The stator core of a six-pole servo motor is a 60 mm stack of identical sheets; 12,000 stacks a year need well over a million of them. Each sheet is held in a 68 mm aluminium bore and surrounds a 32 mm rotor. It carries nine tooth coils, wound in place by a 2 mm needle; each tooth passes about 0.56 mWb, at up to 200 Hz. With angles from one tooth's centre, a 2.5 mm pin at 180° reaches in to 33 mm from the axis and keys the stack. M3 screw tips beside it, 8.8 mm either side of that line, reach in to 32.5 mm, measured along the line. Insulators at both ends locate by 2.3 mm pegs on a 62 mm circle at 80° and 280°. Cost counts for more than the last watt of iron loss.

At this number a progressive die is the obvious process, and 0.5 mm M400-50A keeps the stroke count down at an acceptable loss for 200 Hz.

The teeth are 6.2 mm wide: 0.56 mWb over 6.2 × 60 mm is 1.5 T. The bore is 33 mm, for a 0.5 mm air gap. The slot mouths are 2.4 mm, just enough for the needle. With three phases, the ring outside the slots carries up to 0.58 of a tooth's flux. Its narrowest place is 3.0 mm, under the pin's notch, and reaches about 1.8 T, but only over that short length.

The outside is 68.09 mm, so the stack shrinks into its bore. Flats 31.8 mm from the axis clear the screw tips by 0.7 mm. Two 2.5 mm holes behind teeth take the stacking pins first and the insulators' pegs later. Three shallow notches, also behind teeth, keep the weld seams below the fitted surface.

CAD program (build123d, mm):

```python
"""Stator lamination."""

import math
from build123d import *

STATOR_BORE = 68
SLOTS = 9
LAMINATION_T = 0.5
SHRINK_FIT = 0.09  # about 0.04 of it is lost when hot, so a pin backs it up
STATOR_ID = 33
TOOTH_W, SLOT_MOUTH, SLOT_R = 6.2, 2.4, 0.7
SHOE_AT, YOKE_AT = 18.3, 28  # along a tooth, from the axis
PIN_CIRCLE, PIN_HOLE, PIN_ANGLES = 62, 2.5, (80, 280)  # stacking pins, and the insulators' pegs, which fit one way only
SEAM_R, SEAM_DEPTH = 1.5, 0.7  # notches for the three weld seams
NOTCH_W, NOTCH_DEPTH = 3.1, 1.2  # for the lock pin
TIP_ROOM_X, TIP_ROOM_Y = -31.8, 6.6  # flats that let the earth screw and the box screws run right through the housing's wall
HALF_SLOT = math.radians(180 / SLOTS)


def polar(radius, angle):
    return radius * math.cos(math.radians(angle)), radius * math.sin(math.radians(angle))


TOOTH_ANGLES = [360 / SLOTS * k for k in range(SLOTS)]
PIN_HOLES = [polar(PIN_CIRCLE / 2, a) for a in PIN_ANGLES]


def beside_tooth(along, across, side):
    """A point given along and across one of the two teeth that bound the slot on +X."""
    return along * math.cos(HALF_SLOT) + across * math.sin(HALF_SLOT), side * (along * math.sin(HALF_SLOT) - across * math.cos(HALF_SLOT))


def slot_line(inset, lip):
    """The wall of the slot on +X, from under one tooth shoe round to under the other."""
    shoe, yoke, flank = SHOE_AT + inset, YOKE_AT - inset, TOOTH_W / 2 + inset
    half = [(shoe, TOOTH_W / 2 + lip), (shoe, flank), (yoke, flank)]
    return [beside_tooth(*p, 1) for p in half] + [(yoke / math.cos(HALF_SLOT), 0)] + [beside_tooth(*p, -1) for p in half[::-1]]


def slot_corners():
    """The slot on +X with its mouth, which opens into the bore."""
    lip = (SHOE_AT * math.sin(HALF_SLOT) - SLOT_MOUTH / 2) / math.cos(HALF_SLOT) - TOOTH_W / 2
    return [(STATOR_ID / 2 - 1, SLOT_MOUTH / 2), *slot_line(0, lip), (STATOR_ID / 2 - 1, -SLOT_MOUTH / 2)]


def slot_outline():
    with BuildSketch() as slot:
        with BuildLine():
            Polyline(*slot_corners(), close=True)
        make_face()
        fillet([v for v in slot.vertices() if abs(abs(v.Y) - SLOT_MOUTH / 2) > 0.01], SLOT_R)
    return slot.sketch


SEAMS = [polar((STATOR_BORE + SHRINK_FIT) / 2 + SEAM_R - SEAM_DEPTH, a) for a in TOOTH_ANGLES[::3]]

with BuildPart() as lamination:
    with BuildSketch():
        Circle((STATOR_BORE + SHRINK_FIT) / 2)
        Circle(STATOR_ID / 2, mode=Mode.SUBTRACT)
        with PolarLocations(0, SLOTS, start_angle=180 / SLOTS):
            add(slot_outline(), mode=Mode.SUBTRACT)
        with Locations(*PIN_HOLES):
            Circle(PIN_HOLE / 2, mode=Mode.SUBTRACT)
        with Locations(*SEAMS):
            Circle(SEAM_R, mode=Mode.SUBTRACT)
        with Locations((-STATOR_BORE / 2, 0)):
            Rectangle(2 * NOTCH_DEPTH, NOTCH_W, mode=Mode.SUBTRACT)
        with Locations(*[(TIP_ROOM_X - 4, side * (TIP_ROOM_Y + 4)) for side in (-1, 1)]):
            RectangleRounded(8, 8, SLOT_R, mode=Mode.SUBTRACT)
    extrude(amount=LAMINATION_T)

result = lamination.part
```
